Two tie rods hold up a crane's boom. Their upper ends need a common anchor between two upright plates.

- Plates: 7.94 mm thick, inner faces 128 mm apart, each with a 24.5 mm hole on a common line.
- Rods: M10 threaded ends, 53 mm to each side of the middle, square to the line of the holes. Each pulls with up to 3.1 kN.
- The rods' slope is set when the boom is levelled, so the anchor must follow it.
- It must not wander out sideways, and must come out for service.
- Damp workshop air. 150 a year.

A round bar that turns in the plates lets both rods find their own slope, so they are not bent at their threads. Bright C45 bar of 24 mm goes in as bought, with 0.5 mm play in the holes.

The rods screw into M10 threads tapped right across the bar. These holes are the weak sections. Each rod pulls 15 mm from the middle of its plate, so the moment is 3,100 N × 15 mm = 46 N·m. The drilled section keeps about 525 mm³, which gives about 90 MPa.

The bar is 151 mm long. A groove near each end, 22.9 mm in diameter and 1.3 mm wide, takes a standard 24 mm circlip just outside the plate. About 1.1 mm of side play remains, with the 1.2 mm circlips pushed against the outer walls of their grooves. The bar is blackened, and wants a film of oil in damp air.

The part in build123d (millimetres):

```python
"""Trunnion."""

from collections import namedtuple
from build123d import *

X = Vector(1, 0, 0)
Z = Vector(0, 0, 1)
SIDES = (-1, 1)
Thread = namedtuple("Thread", "d pitch core clear")
M10 = Thread(10, 1.5, 8.5, 11)
Bore = namedtuple("Bore", "at along d depth finish sink thread thread_depth", defaults=("", 0, None, 0))


def tapped(at, along, thread, depth, drilled=None, finish=""):
    """A tapped hole. Unless its drilled depth is given, it is drilled three pitches past the thread."""
    return Bore(at, along, thread.core, drilled or depth + 3 * thread.pitch, finish, 0, thread, depth)


def rectangle(x0, y0, x1, y1, radius=0):
    return [(x0, y0, radius), (x1, y0, radius), (x1, y1, radius), (x0, y1, radius)]


TRUNNION_D = 24
TRUNNION_L = 151
CIRCLIP_D, CIRCLIP_Y, CIRCLIP_GROOVE = 22.9, 72.4, 1.3  # DIN 471 size 24
TRUNNION_GROOVES = [(CIRCLIP_D, s * CIRCLIP_Y, s * (CIRCLIP_Y + CIRCLIP_GROOVE)) for s in SIDES]
BRACE_Y = 53
TRUNNION_HOLES = [tapped((TRUNNION_D / 2, 0, s * BRACE_Y), -X, M10, TRUNNION_D, TRUNNION_D) for s in SIDES]


def at(point, axis=Z, across=None):
    """A place whose z axis points along axis."""
    return Location(Plane(origin=point, z_dir=axis, x_dir=across))


def outline(corners, plane=Plane.XY):
    """A face through corners (x, y) or (x, y, radius)."""
    points = [c[:2] for c in corners]
    clockwise = sum(a[0] * b[1] - b[0] * a[1] for a, b in zip(points, points[1:] + points[:1])) < 0
    with BuildSketch(plane) as sketch:
        Polygon(*(points[::-1] if clockwise else points), align=None)
        for x, y, radius in [c for c in corners if len(c) == 3 and c[2]]:
            fillet(sketch.vertices().sort_by_distance((x, y, 0))[0], radius)
    return sketch.sketch


def round_bar(d, length, start=(0, 0, 0), along=Z, mode=Mode.ADD):
    with Locations(at(start, along)):
        Cylinder(d / 2, length, align=(Align.CENTER, Align.CENTER, Align.MIN), mode=mode)


def drill(bores):
    for bore in bores:
        round_bar(bore.d, bore.depth, bore.at, bore.along, Mode.SUBTRACT)
        if bore.thread:
            round_bar(bore.thread.d, bore.thread_depth, bore.at, bore.along, Mode.SUBTRACT)
        if bore.sink:
            with Locations(at(bore.at, bore.along)):
                Cone(bore.sink / 2, bore.d / 2, (bore.sink - bore.d) / 2, align=(Align.CENTER, Align.CENTER, Align.MIN), mode=Mode.SUBTRACT)


def groove(grooves, out_to=41):
    """Cuts grooves (root diameter, from z, to z) round the z axis."""
    for d, z0, z1 in grooves:
        revolve(outline(rectangle(d / 2, z0, out_to, z1), Plane.XZ), Axis.Z, mode=Mode.SUBTRACT)


with BuildPart() as trunnion:
    Cylinder(TRUNNION_D / 2, TRUNNION_L)
    groove(TRUNNION_GROOVES)
    drill(TRUNNION_HOLES)

result = trunnion.part
```
